When its drive is uncoupled, the shoulder of a surgical holding arm must stay where it is put, although up to 6.5 N m of weight is left unbalanced. A fixed friction element does this, pressed against the flat steel face of a turning gear. That face reaches from a 38 mm central hub out to at least 49 mm all round. Behind the element a wave spring, 49 mm outside and 40.6 mm inside, pushes with 1140 N. A fixed 5 mm dowel, parallel to the axis and 38 mm from it, can stop the element from turning; it ends 0.3 mm short of the gear. The joint runs dry and slowly, and must not chatter or need oil. Production is 120 a year.

Phenolic laminate runs dry on steel with a friction of about 0.3 and does not score it. I face it to an even 3 mm, because its thickness sets the spring's force, and mill the outline.

The ring is as large as the spring, 49 mm, and its 38.3 mm bore clears the gear's hub by 0.15 mm all round. Its mean radius is 21.8 mm, so the drag is 0.3 x 1140 x 0.0218 = 7.5 N m, 1 N m above the need. Friction varies, so it is to be checked on the joint. The pressure is 1140 / 734 mm² = 1.6 MPa.

A 14 mm wide tail reaches out to the dowel, which slips into a 5.05 mm hole and lets the ring follow its wear. The dowel's force is 7.5 / 0.038 = 197 N, or 15 MPa on the laminate. Fillets of 6.5 mm join tail and ring.

The model, in CadQuery:

```python
"""Drag ring. Drags on the gear's face with 7.5 N m (0.3 x 1140 N x 21.8 mm); the arm's unbalanced weight turns it with 6.5 at most."""

import cadquery as cq

SLIP = 0.05  # added to the dowel's diameter for its hole
CORNER = 6.5  # fillets between tail and ring
DRAG_THICK = 3
DRAG_BORE = 38.3
DRAG_TAIL = 38
DRAG_TAIL_WIDE = 14
SHOULDER_WAVE = (49, 40.6, 0.6, 8, 3, 6)
JOINT_DOWEL = (5, 14)
SECTOR_HUB_R = SHOULDER_WAVE[0] / 2


def drag_tail(radius, wide):
    """A disc with the drag ring's tail toward +x."""
    tail = cq.Workplane("XY").center(DRAG_TAIL / 2, 0).slot2D(DRAG_TAIL + wide, wide).extrude(DRAG_THICK)
    return (
        cq.Workplane("XY")
        .circle(radius)
        .extrude(DRAG_THICK)
        .union(tail)
        .edges("|Z")
        .edges("<X")
        .fillet(CORNER)
    )


ring = (
    drag_tail(SECTOR_HUB_R, DRAG_TAIL_WIDE)
    .faces(">Z")
    .workplane(origin=(0, 0, DRAG_THICK))
    .hole(DRAG_BORE)
    .faces(">Z")
    .workplane(origin=(DRAG_TAIL, 0, DRAG_THICK))
    .hole(JOINT_DOWEL[0] + SLIP)
)

result = ring
```
